The electronics bay under a 0.8 kg quadcopter needs a lid that comes off by hand and lets air reach the boards. From the floor under the craft's middle (x forward, y left, z up, mm), its outside lies flush with the belly at z 5, between duct walls of 47.8 mm radius about (±52, ±65.4), from the nose floor's edge at x 29, whose top is at z 6.5, back to x -93; outboard of the nose well's walls, at y ±12.9, it may run on to x 40. At x -37 it carries two latches 10 mm wide that slide 2 mm sideways under a keeper at z 11.5, with M2 screws at y ±7.8 and ±16.8 and finger buttons reaching through at y 0.6 to 5.6; an antenna mount is screwed on at (-89.5, ±8.5). Landing feet are screwed on at (0, ±58) and (-84, ±20.3), under body posts that end at z 13.4. At x 0, body ribs 1.2 mm thick run outward from y ±62, with their lower edge at z 6.9. Yearly need: 2,000.

A thin, wide lid with many bosses suits injection moulding, and PA6 survives hard landings. The skin is 1.5 mm, and 1.2 mm in the panels sunk into its outside. Ribs 1 mm thick and 4.2 mm high run along the tail and out to the feet on the wings, where the skin alone would flex.

Two tabs at y ±8.6 reach 2 mm over the nose floor, so the lid hooks in at the front and swings shut onto its latches. A 0.35 mm gap keeps it off the ducts. Low walls 10.6 mm apart guide the latches.

The bosses over the feet rise to z 12. Foam in the 1.4 mm left below the posts takes up play, and a hard landing closes that gap and passes into the body. The wings end at y 61.5, clear of the body's ribs: at y 65 their tips would meet the ribs after 0.4 mm and hold the side feet's bosses 1 mm short of their posts. The latches' catches also stop the lid's middle after 0.4 mm, but from there each wing is free to flex. Taken as a 44 mm cantilever with a second moment of area of about 100 mm⁴, in dry PA6 of 3,000 MPa, it bends the last 1 mm under 3 x 3,000 x 100 / 44³ = 11 N. A fall of 100 mm, stopped within 5 mm, brings 0.8 x 9.81 x 105 / 5 = 165 N, or 27 N on each of the craft's six feet. Air passes through 24 holes of 2.6 mm under the boards and six slots of 15 x 2.2 mm in the tail.

CAD program (build123d, mm):

```python
"""Bottom cover."""

import functools
from math import atan2, degrees, radians, sin, tan
from build123d import *

MOTOR_X, MOTOR_Y = 52, 65.4
BELLY_Z = 5  # underside of ducts and cover
DRAFT = 1
WALL = 1.5
M2_CLEAR = 2.2
PILOT = 1.7  # for thread-forming screws of 2 mm
DUCT_WALL_R = 47.8
TROUGH = [(29, 11.4), (72, 11.4), (76, 8), (92.6, 8)]
SIDE_FOOT, REAR_FOOT, MOUNT_SCREW = (0, 58), (-84, 20.3), (-89.5, 8.5)
COVER_T, COVER_GAP, COVER_WING_Y, COVER_REAR_X, COVER_REAR_Y = 1.5, 0.35, 61.5, -92.5, 13.6  # the wings end short of the body's ribs, which start at y 62
COVER_TOP = BELLY_Z + COVER_T
COVER_PANELS = [
    [(23, 11), (19, 6), (13, 6), (7, 20.5), (-7, 20.5), (-14, 4.5), (-25, 4.5), (-33, 16), (-16, 27), (-5, 42), (5, 42), (13, 28)],
    [(-44, 4.5), (-44, 9), (-49, 13), (-56, 13), (-63, 7), (-63, 4.5)],
]
PANEL_DEPTH, VENT_D, VENT_PITCH, VENT_Y = 0.3, 2.6, 4.8, 8
GRILLE_X, GRILLE_SLOT, GRILLE_PITCH, GRILLE_PANEL = -76, (15, 2.2), 4.5, (19, 28)
TAB_Y, TAB_W, TAB_REACH = 8.6, 4, 2
FOOT_BOSS_TOP = 12
LATCH_X, LATCH_W, LATCH_H, LATCH_TRAVEL, LATCH_PLAY = -37, 10, 4.7, 2, 0.3
LATCH_IN = 2.6
LATCH_BUTTON_W = 3
LATCH_BODY_OUT = 9.7
GUIDE_Y = 7.8
GUIDE_HEAD_D = 3.6
COVER_RIB_T, COVER_RIB_H = 1, 4.2
COVER_RIBS = [[(-86.5, 15.2), (-30, 15.2), (-14.5, 19.5), (14.5, 19.5), (26, 15.2)], *([(x, 0), (x, 19.5), SIDE_FOOT] for x in (14.5, -14.5))]
KEEPER_SCREW_Y = 16.8
KEEPER_Z = COVER_TOP + LATCH_H + LATCH_PLAY
MOTORS = [(MOTOR_X, MOTOR_Y), (MOTOR_X, -MOTOR_Y), (-MOTOR_X, -MOTOR_Y), (-MOTOR_X, MOTOR_Y)]
UP = (Align.CENTER, Align.CENTER, Align.MIN)


def pair(point):
    """A point and its image on the right side."""
    return [tuple(point), (point[0], -point[1], *point[2:])]


def both_sides(points):
    """A closed outline, or a set of corners, from its left half."""
    return [*points, *(pair(p)[1] for p in reversed(points) if p[1])]


def shape(points, radius=0, plane=Plane.XY):
    """A face through these corners, all rounded by radius."""
    turning = sum(a[0] * b[1] - b[0] * a[1] for a, b in zip(points, [*points[1:], points[0]]))
    corners = [Vector(p) for p in (points if turning > 0 else points[::-1])]
    if not radius:
        return plane * Face(Wire.make_polygon(corners))
    rounds = []
    for before, corner, after in zip([corners[-1], *corners], corners, [*corners[1:], corners[0]]):
        u, v = (before - corner).normalized(), (after - corner).normalized()
        half = radians(u.get_angle(v)) / 2
        r = min(radius, 0.48 * tan(half) * min((before - corner).length, (after - corner).length))
        rounds.append((corner + u * (r / tan(half)), corner + (u + v).normalized() * (r / sin(half) - r), corner + v * (r / tan(half))))
    edges = [e for a, b in zip(rounds, [*rounds[1:], rounds[0]]) for e in (Edge.make_three_point_arc(*a), Edge.make_line(a[2], b[0]))]
    return plane * Face(Wire(edges))


def level(z):
    return Plane.XY.offset(z)


def slot(length, width, at=(0, 0), angle=0):
    with BuildSketch() as outline:
        with Locations(at):
            SlotOverall(length, width, rotation=angle)
    return outline.face()


def drafted(face, height, draft=DRAFT):
    """A level face drawn up, or down if height is negative, narrowing as it goes."""
    solid = Solid.extrude_taper(face if face.normal_at().Z > 0 else -face, (0, 0, abs(height)), draft)
    return solid if height > 0 else solid.mirror(level(face.center().Z))


COVER_FRONT_X = TROUGH[0][0] - COVER_GAP
COVER_FEET = [*pair(SIDE_FOOT), *pair(REAR_FOOT)]
KEEPER_SCREWS, GUIDE_SCREWS = pair((LATCH_X, KEEPER_SCREW_Y)), pair((LATCH_X, GUIDE_Y))


def cover_outline():
    wall = TROUGH[0][1] + WALL + COVER_GAP
    half = [(COVER_FRONT_X, wall), (35, wall), (35, COVER_WING_Y), (-MOTOR_X, COVER_WING_Y), (-84, 30), (-86.7, 27), (-86.7, 18), (-88.5, COVER_REAR_Y), (COVER_REAR_X, COVER_REAR_Y)]
    with BuildSketch() as outline:
        add(shape(both_sides(half)))
        with Locations(*MOTORS):
            Circle(DUCT_WALL_R + COVER_GAP, mode=Mode.SUBTRACT)
    return outline.face()


def cover_vents():
    rows = [(k, column) for column, count in enumerate((5, 4, 3)) for k in (i - (count - 1) / 2 for i in range(count))]
    return [p for k, column in rows for p in pair((k * VENT_PITCH, VENT_Y + column * VENT_PITCH * 0.85))]


def cover_tabs():
    """Two joggled tabs that lie on the nose floor."""
    x, top = COVER_FRONT_X, COVER_TOP + 0.2
    side = [(x - 3, COVER_TOP), (x, COVER_TOP), (x, top), (x + TAB_REACH + COVER_GAP, top), (x + TAB_REACH + COVER_GAP, top + 0.9), (x + 1, top + 1.3), (x - 2, top + 1.3)]
    return [Solid.extrude(shape(side, plane=Plane.XZ.offset(y - TAB_W / 2)), (0, -TAB_W, 0)) for y in (TAB_Y, -TAB_Y)]


def cover_ribs():
    """Along the tail and out to both wing tips."""
    ribs = []
    for line in COVER_RIBS:
        for start, end in zip(line, line[1:]):
            run = Vector(end) - Vector(start)
            face = slot(run.length + COVER_RIB_T, COVER_RIB_T, tuple(Vector(start) + run / 2), degrees(atan2(run.Y, run.X)))
            ribs.append(drafted(level(COVER_TOP) * face, COVER_RIB_H, 0.6))
    return [*ribs, *(rib.mirror(Plane.XZ) for rib in ribs)]


@functools.cache
def make_bottom_cover():
    with BuildPart() as part:
        extrude(level(BELLY_Z) * cover_outline(), COVER_T)
        add(cover_tabs())
        add(cover_ribs())
        for places, top in ((COVER_FEET, FOOT_BOSS_TOP), (KEEPER_SCREWS, KEEPER_Z)):
            with Locations(*((*p, COVER_TOP) for p in places)):
                Cone(2.2, 2.1, top - COVER_TOP, align=UP)
        with Locations((LATCH_X, 0, COVER_TOP)), GridLocations(LATCH_W + 2 * LATCH_PLAY + 1.2, 0, 2, 1):
            Box(1.2, 2 * LATCH_BODY_OUT, 3, align=UP)
        with BuildSketch(level(BELLY_Z)):
            add([shape([(x, side * y) for x, y in panel], 1) for panel in COVER_PANELS for side in (1, -1)])
            with Locations((GRILLE_X, 0)):
                RectangleRounded(*GRILLE_PANEL, 4)
        extrude(amount=PANEL_DEPTH, mode=Mode.SUBTRACT)
        with BuildSketch(level(BELLY_Z)):
            with Locations(*cover_vents()):
                Circle(VENT_D / 2)
            with Locations((GRILLE_X, 0)), GridLocations(0, GRILLE_PITCH, 1, 6):
                SlotOverall(*GRILLE_SLOT)
            with Locations(*pair((LATCH_X, LATCH_IN + (LATCH_BUTTON_W - LATCH_TRAVEL) / 2))):
                Rectangle(LATCH_W + 2 * LATCH_PLAY, LATCH_BUTTON_W + LATCH_TRAVEL)
            with Locations(*pair(MOUNT_SCREW), *KEEPER_SCREWS):
                Circle(M2_CLEAR / 2)
            with Locations(*COVER_FEET):
                Circle(PILOT / 2)
        extrude(amount=FOOT_BOSS_TOP, mode=Mode.SUBTRACT)
        with Locations(*(Plane((*p, BELLY_Z), z_dir=(0, 0, -1)) for p in GUIDE_SCREWS)):
            CounterSinkHole(M2_CLEAR / 2, GUIDE_HEAD_D / 2, COVER_T, 90)
    return part.part


result = make_bottom_cover()
```
